A turning column ends its swing when a lug under its 19.05 mm turntable meets a fixed post, and the lug gives about 3 mm sideways in a rubber-like sleeve. This part sits on top of the turntable and keeps the lug upright while it gives. The sleeve's hole in the turntable is 44.5 mm in diameter. The lug's 20.5 mm shank ends 20 mm above the turntable's underside, and an M12 stud with a nut, 18 mm across flats, continues upward. Below the turntable the lug has a 62 mm flange. The blow is estimated to tilt the lug with 190 N·m. A cover wall stands 35 mm from the lug's axis. The place is dry and indoors, and 60 are needed a year.

The part must bridge a 44.5 mm hole even when it has moved 3 mm. At 62 mm across, its rim overlaps the hole by 8.75 mm at rest and still by more than 5 mm after the blow. It keeps about 4 mm from the cover wall.

The tilt is taken between this rim on top and the lug's flange on the opposite side below: 190 / 0.062 = 3.1 kN. That force bends the disc up round the edge of the nut, 22 mm further in. With a thickness of 7.94 mm the stress there is about 110 MPa, so S355 plate has margin.

The nut clamps it against the end of the shank, which stands 0.95 mm above the turntable. The washer can therefore slide and is never clamped to the plate. A plain laser-cut ring with a 12.5 mm hole does the job, zinc plated.

CAD program (FreeCAD, mm):

```python
"""Stop washer."""

import FreeCAD as App
import Part
from FreeCAD import Vector

T_FOOT = 7.94

STOP_FLANGE_D = 62
STOP_STUD = 12


def disc(d, z0, z1):
    return Part.makeCylinder(d / 2, z1 - z0, Vector(0, 0, z0))


bore = STOP_STUD + 0.5
outside = STOP_FLANGE_D
height = T_FOOT

ring = disc(outside, 0, height).cut(disc(bore, 0, height))

result = ring
Part.show(result)
```
